The belt of a laboratory shaker is tensioned by sliding its motor. An adapter is needed between the motor and the machine's 10 mm base plate.
- Datum: motor axis; z = 0 at the base plate's upper face; y is the sliding direction, ±3.5 mm.
- The motor stands upright above, shaft down: 40 mm across, 0.43 kg, with a centring boss 16 mm across and 2 mm high. Three M3 threads, 7 mm deep, lie on a 15 mm radius at 90°, 210° and 330°.
- Below the motor the base plate has a cut-out, x −22 to 22, open at the rear.
- Slots 9 mm wide at x ±40 take two M8 × 16 screws, which are reached only from below and must clamp without a spanner above.
- Belt load on the shaft: allow 40 N.
- A wall stands behind the motor at y 28; stay clear of it over the whole travel.
- Dry, under the heated chamber. Volume: 400 a year.

Nobody can hold a nut above the base plate, so this plate carries the M8 threads itself. That sets its thickness: 5 mm gives 5 / 1.25 = 4 turns, plenty for clamping against a 40 N belt load. The 16 mm screws pass 10 mm of base plate and fill the thread.

It is a flat piece of S235, laser cut, drilled and tapped in a jig, and zinc plated. At 104 mm long it reaches 30 mm past the cut-out on either side, so it rests firmly on the base plate around both screws. Its width of 44 mm just covers the 40 mm motor. With the travel it reaches y 25.5, which is 2.5 mm short of the wall.

The middle hole is 16.4 mm across and centres the motor's 16 mm boss. Three 3.4 mm holes take the M3 screws from below. Their heads hang in the cut-out, about 6 mm from its sides, and need no countersinks.

The part in CadQuery (millimetres):

```python
"""Motor plate."""

from math import cos, radians, sin
import cadquery as cq

MOTOR_PLATE_T = 5
MOTOR_BOLTS = [(15 * cos(radians(a)), 15 * sin(radians(a))) for a in (90, 210, 330)]
MOTOR_LOCKS = [(-40, 0), (40, 0)]

plate = (
    cq.Workplane("XY")
    .rect(104, 44)
    .extrude(MOTOR_PLATE_T)
    .edges("|Z")
    .fillet(5)
)
plate = plate.cut(cq.Workplane("XY").circle(8.2).extrude(MOTOR_PLATE_T))
plate = plate.cut(
    cq.Workplane("XY").pushPoints(MOTOR_BOLTS).circle(3.4 / 2).extrude(MOTOR_PLATE_T)
)
plate = plate.cut(
    cq.Workplane("XY").pushPoints(MOTOR_LOCKS).circle(8 / 2).extrude(MOTOR_PLATE_T)
)

result = plate
```
